One servo near the middle of a helicopter sets the pitch of the tail rotor through a long rod under the tail. Please design the rod.

From the centre of the servo's ball to the centre of the ball at the tail is 1,435.3 mm. Each ball sits in a bought rod end whose shank face is 20 mm from the ball's centre and has an M4 thread 10 deep. The servo's ball is held by an upright screw, the tail's by one that lies across the craft. Two plastic guides steady the rod 570 and 1,020 mm from the servo's ball; their eyes will be made to suit you. The rod moves about 9 mm each way.

At stall the servo pushes or pulls with 214 N, and the rod mustn't bow, or the tail stops answering. It hangs outside in spray and stone chips. 150 a year.

Pushing is the hard case, and buckling sets the diameter. The longest free length is the 570 mm from the servo to the first guide. A solid 8 mm aluminium rod buckles there at π² × 71,700 × 201 / 570² = 438 N, twice the servo's stall force. A 6 mm rod would go at about 140 N.

It is drawn 7075-T6 bar, sawn to 1,395.3 mm, which is the ball distance less 20 at each end. Both ends are drilled and tapped M4, 12 deep. A stud, set in thread lock, joins each to its rod end. At the servo the rod butts against the shank's face, so a push goes through the full faces and not the thread. The two eyes must stand square to each other, so the tail's rod end is turned back from the rod by up to half a turn, which leaves a gap of at most 0.35 mm. There the push goes through the M4 stud, at 214 / 8.78 = 24 N/mm², which it bears easily. Black anodising protects it from spray. No other machining is needed.

The model, in build123d:

```python
"""Tail push rod, along z. Its servo end is at z = 0, 20 mm from the centre of the servo's ball."""

import math
from build123d import *

CARRIER_Y = 76
CRANK_Z = 520
MODULE = 2
PINION_TEETH = 20
WHEEL_TEETH = 47
TAKE_TEETH = 22
LAY_Z = MODULE * (PINION_TEETH + WHEEL_TEETH) / 2
TAKE_ANGLE, TAKE_SPAN = 6 * math.tau / WHEEL_TEETH, MODULE * (TAKE_TEETH + WHEEL_TEETH) / 2
TAKE = (TAKE_SPAN * math.sin(TAKE_ANGLE), LAY_Z - TAKE_SPAN * math.cos(TAKE_ANGLE))
TOWER_TOP = 260
CAP_T = 10
AZIMUTH, CONING, PITCH, FLAP = -60, 2, 7, 4.5  # collective pitch runs from 0 to 14
HUB_Z = 981
TEETER_Z = 955
BAR_Z = 1050
SWASH_Z = 852
WASHOUT_Z = 898
PITCH_ARM = 65
MIXER_X = 31
MIXER_IN = 15
MIXER_OUT = 30
SEESAW_X = 11.1
BAR_ARM = 40
SWASH_R = 72
UPPER_R = 46
WASHOUT_Y = 22
SERVO_ANGLES, SERVO_R, SERVO_ARM, SERVO_END, SERVO_BALL = (60, 180, 300), 53, 28, 50, 14
SERVO_PLATE_Z = CRANK_Z + TOWER_TOP + CAP_T
SERVO_PLATE_T = 4
RADIUS_AT = (63, -46)
RADIUS_H = 40
LEVER_T = 7.8
BALL_HALF = 5
ROD_D = 4
ROD_SEAT = 11
TAIL_X = -1832
TAIL_Z = 590
TAIL_Y = -110
TAIL_LIFT = 2
BELT_PITCH = 5
BELT_TEETH = 585
PULLEY_TEETH = 24
BELT_SPAN = BELT_PITCH * (BELT_TEETH - PULLEY_TEETH) / 2
BOOM_SLOPE = math.degrees(math.asin((TAIL_Z - CRANK_Z - TAKE[1]) / BELT_SPAN))
RING_Z = 42
PUSH_ROD_D = 8
CRANK_AT = (40, TAIL_Y + RING_Z + TAIL_LIFT, -70)
TOP = Plane.XY
ADD = Mode.ADD
CUT = Mode.SUBTRACT
X, Y, Z = Vector(1, 0, 0), Vector(0, 1, 0), Vector(0, 0, 1)


def bosses(centres, d, start, end, on=TOP, mode=ADD):
    add([Solid.make_cylinder(d / 2, end - start, Plane(on.from_local_coords((u, v, start)), on.x_dir, on.z_dir)) for u, v in centres], mode=mode)


def holes(centres, d, start, end, on=TOP):
    bosses(centres, d, start, end, on, CUT)


def aim(point, way=Z, across=None):
    """A place with its z along way, and its x along across."""
    return Location(Plane(Vector(point), x_dir=across, z_dir=way))


TAIL = Pos(TAIL_X, 0, TAIL_Z) * Rot(0, BOOM_SLOPE, 0)
TAIL_SERVO = aim((-360, SERVO_END - CARRIER_Y, 488), -Z, -Y)
SWASH_SERVOS = [Rot(0, 0, a) * aim((SERVO_R, -SERVO_BALL, SERVO_PLATE_Z - SERVO_END), Y, Z) for a in SERVO_ANGLES]
FEATHER = Pos(0, 0, HUB_Z) * Rot(0, -CONING, 0)


def each(places, *within):
    return [place * one for place in places for one in within]


HOME = Location()
HALF_TURNS = [HOME, Rot(0, 0, 180)]
ROTOR = Rot(0, 0, AZIMUTH)
ROTOR_SIDES = each([ROTOR], *HALF_TURNS)
TEETER, BAR, SWASH = (ROTOR * Pos(0, 0, z) for z in (TEETER_Z, BAR_Z, SWASH_Z))
BAR_SIDES = each([BAR], *HALF_TURNS)
YOKE = TEETER * Rot(0, FLAP, 0)
FEATHERS = each(each([YOKE * Pos(0, 0, -TEETER_Z)], *HALF_TURNS), FEATHER)
MIXER_BALL = 0.1 + LEVER_T + BALL_HALF
PITCHES = [PITCH + s * FLAP * (MIXER_X - MIXER_BALL) / PITCH_ARM for s in (1, -1)]  # the blade that flaps down takes more pitch
BLADES = [feather * Rot(-pitch, 0, 0) for feather, pitch in zip(FEATHERS, PITCHES)]
MIXERS = [blade * Pos(MIXER_X, -PITCH_ARM, 0) * Rot(pitch, 0, 0) * aim((0, 0, 0), -X, Y) for blade, pitch in zip(BLADES, PITCHES)]
WASHOUT_ARMS = each(ROTOR_SIDES, aim((0, WASHOUT_Y, WASHOUT_Z), Y, X))
RADIUS_POST = Pos(*RADIUS_AT, SERVO_PLATE_Z + SERVO_PLATE_T)
SERVO_OUTPUTS = SWASH_SERVOS + [TAIL_SERVO * Rot(0, 0, 90)]
BELL_CRANK = TAIL * Pos(CRANK_AT)
RODS = {
    "Servo rod": [(servo * Pos(0, SERVO_ARM, SERVO_BALL), Rot(0, 0, a) * aim((SWASH_R, 0, SWASH_Z), X)) for servo, a in zip(SWASH_SERVOS, SERVO_ANGLES)],
    "Pitch rod": [(side * aim((0, -UPPER_R, SWASH_Z), -Y), mixer * Pos(MIXER_IN, 0, MIXER_BALL)) for side, mixer in zip(ROTOR_SIDES, MIXERS)],
    "Seesaw rod": [(side * aim((SEESAW_X + BALL_HALF, -PITCH_ARM - MIXER_OUT, 0), X), mixer * Pos(-MIXER_OUT, 0, MIXER_BALL)) for side, mixer in zip(BAR_SIDES, MIXERS)],
    "Paddle rod": [(arm * aim((BAR_ARM, 0, 0.1 - BALL_HALF), -Z), side * aim((BAR_ARM, 0, 0), -Y)) for arm, side in zip(WASHOUT_ARMS, BAR_SIDES)],
    "Tail push rod": [(SERVO_OUTPUTS[3] * Pos(0, SERVO_ARM, SERVO_BALL), BELL_CRANK * aim((0, -CRANK_AT[1], 0), Y))],
    "Radius rod": [(RADIUS_POST * aim((4 + BALL_HALF, 0, RADIUS_H), X), aim((SWASH_R, 0, SWASH_Z - 18), X))],
}


def rod_seat(kind):
    """From a ball to its rod: the stout tail push rod butts against the rod end, the others screw into it."""
    return 20 if kind == "Tail push rod" else ROD_SEAT


def rod_length(kind):
    a, b = RODS[kind][0]
    return round((b.position - a.position).length - 2 * rod_seat(kind), 1 if kind == "Tail push rod" else None)


length = rod_length("Tail push rod")
with BuildPart() as rod:
    bosses([(0, 0)], PUSH_ROD_D, 0, length)
    for z in (0, length - 12):
        holes([(0, 0)], ROD_D, z, z + 12)

result = rod.part
```
